Between the stator housing and the rear housing of an 82 mm square servo motor sits a shield that carries the shaft's rear bearing and the holding brake. Take the stator housing's end face as datum, rearward positive. Both housings have a 68 mm bore and must be centred and sealed; the rear one starts at 22.

The bearing, 15 × 32 × 9, starts at 14 and locates the shaft. The brake, 56 in diameter, seats at 25, with a pilot 2 long in the bearing's bore and three M3 screws on a 48 mm circle, and holds 5 N m. Four M4 tie rods at ±35.5, ±16 come from the front and end here, at 13, in 8 mm round nuts 3.5 high; four more, at ±16, ±35.5, start here rearward. Flange screws with 10 mm heads pass lengthways at the corners, on a 95 mm circle. Three phase leads, an earth lead and the thermistor's pair cross the shield, and two earth lugs need M3 threads on the front. Yearly need: 400.

Two housings, a bearing and a brake all take their centre from this part, so it is milled from 6061 plate with its seats bored true to the spigots.

The body is 22 thick, with a spigot 3 high on each side and an O-ring groove in each. The 32 mm seat is bored 11 deep from the rear: 9 for the bearing and 2 for the brake's pilot, which shuts the bearing in and so fixes the shaft lengthways. A 27 mm bore leaves the shoulder in front.

The front rods' nuts sink into 8.3 mm pockets, so the rear housing closes flat over them. The rear rods are turned by 90° and get M4 threads 10 deep in solid metal between. The brake's 5 N m puts only 5,000 / 24 / 3 = 70 N on each M3 screw.

Flutes of radius 5.8 in the cut corners let the flange screws pass. Five 3.2 mm holes near the rim keep the phase and earth leads apart from each other and from the thermistor's pair.

The part in CadQuery (millimetres):

```python
"""Large bearing shield. z runs rearward from the motor's flange face, so the stator housing's end face, the brief's datum, lies at z = 108."""

import math
import cadquery as cq

PITCH = {3: 0.5, 4: 0.7}
CLEARANCE = {4: 4.5}
LEAD_IN = 0.5
PILOT_PLAY = 0.04  # off the spigot
SEAL_WIDE, SEAL_DEEP, SEAL_TIP = 1.3, 0.8, 0.7  # O-ring grooves; tip: from a spigot's end
SPIGOT_HIGH = 3

square, circle, bore = 82, 95, 68
tie, tie_m = (35.5, 16), 4
front_tie_end = 120
nut = (8, 3.5)
low, high = 108, 130
flat, flute = 50, 5.8
back = (15, 32, 9)  # the rear bearing: bore, outside diameter, width
brake_circle = 48
LEAD_HOLE_D, LEAD_HOLE_PITCH = 3.2, 4.2  # five: thermistor, three phases, earth
BRAKE_PILOT = 2  # in the rear bearing's bore

bolt = circle / 2 * math.cos(math.radians(45))
back_start = low - SPIGOT_HIGH
brake_start = high + SPIGOT_HIGH
front_tie_seat = front_tie_end - nut[1]
back_floor = brake_start - BRAKE_PILOT - back[2]
bearing_shoulder = round(back[0] + 0.7 * (back[1] - back[0]))
lead_holes = [
    (-math.sqrt((bore / 2 - LEAD_HOLE_D) ** 2 - y**2), y)
    for y in [LEAD_HOLE_PITCH * (k - 2) for k in range(5)]
]
earths = [(4, side * (bore / 2 - 6.5)) for side in (1, -1)]  # the connector's lead, and the stator's
inset = SEAL_TIP + SEAL_WIDE / 2


def four(x, y):
    return [(a * x, b * y) for a in (-1, 1) for b in (-1, 1)]


def circle_of(count, d, start=0.0):
    turns = [math.radians(start + 360 * k / count) for k in range(count)]
    return [(d / 2 * math.cos(a), d / 2 * math.sin(a)) for a in turns]


def turned(outline):
    """A round body about z, from its outline as (radius, z)."""
    return cq.Workplane("XZ").polyline(outline).close().revolve(360, (0, 0, 0), (0, 1, 0))


def tapped(m, depth):
    """A tapped hole with its drill point, its mouth at the origin and open upward."""
    core = (m - PITCH[m]) / 2
    drill_depth = depth + 3 * PITCH[m]
    tip = drill_depth + core * math.tan(math.radians(31))
    return turned([(0, 0), (m / 2, 0), (m / 2, -depth), (core, -depth), (core, -drill_depth), (0, -tip)])


# A square with cut corners, and flutes in them for the flange screws and their key
body = (
    cq.Workplane("XY", origin=(0, 0, low))
    .box(square, square, high - low, centered=(True, True, False))
    .edges("|Z")
    .chamfer((square - flat) / 2)
    .faces(">Z")
    .workplane(origin=(0, 0, 0))
    .pushPoints(four(bolt, bolt))
    .hole(2 * flute)
)

# Spigots at both ends
spigot = (
    cq.Workplane("XY", origin=(0, 0, back_start))
    .circle((bore - PILOT_PLAY) / 2)
    .extrude(brake_start - back_start)
)
body = body.union(spigot)

# Seal grooves
for z in (back_start + inset, brake_start - inset):
    groove = (
        cq.Workplane("XY", origin=(0, 0, z - SEAL_WIDE / 2))
        .circle((bore + 1) / 2)
        .circle(bore / 2 - SEAL_DEEP)
        .extrude(SEAL_WIDE)
    )
    body = body.cut(groove)

# Bearing seat and shoulder
seat_r = back[1] / 2
body = body.cut(
    turned([
        (0, back_start),
        (bearing_shoulder / 2, back_start),
        (bearing_shoulder / 2, back_floor),
        (seat_r, back_floor),  # the brake's pilot shuts the fixed bearing in
        (seat_r, brake_start - LEAD_IN),
        (seat_r + LEAD_IN, brake_start),
        (0, brake_start),
    ])
)

# Front tie holes, with room for their nuts
body = (
    body.copyWorkplane(cq.Workplane("XY", origin=(0, 0, high)))
    .pushPoints(four(*tie))
    .cboreHole(CLEARANCE[tie_m], nut[0] + 0.3, high - front_tie_seat)
)

# Lead holes
body = (
    body.copyWorkplane(cq.Workplane("XY", origin=(0, 0, brake_start)))
    .pushPoints(lead_holes)
    .hole(LEAD_HOLE_D)
)

# Tapped holes: rear ties, brake screws and earths
rear_tie = tapped(tie_m, 2 * tie_m + 2)
for x, y in four(*tie[::-1]):
    body = body.cut(rear_tie.translate((x, y, high)))

brake_screw = tapped(3, 8)
for x, y in circle_of(3, brake_circle, start=30):
    body = body.cut(brake_screw.translate((x, y, brake_start)))

earth = tapped(3, 7).rotate((0, 0, 0), (1, 0, 0), 180)
for x, y in earths:
    body = body.cut(earth.translate((x, y, back_start)))

result = body
```
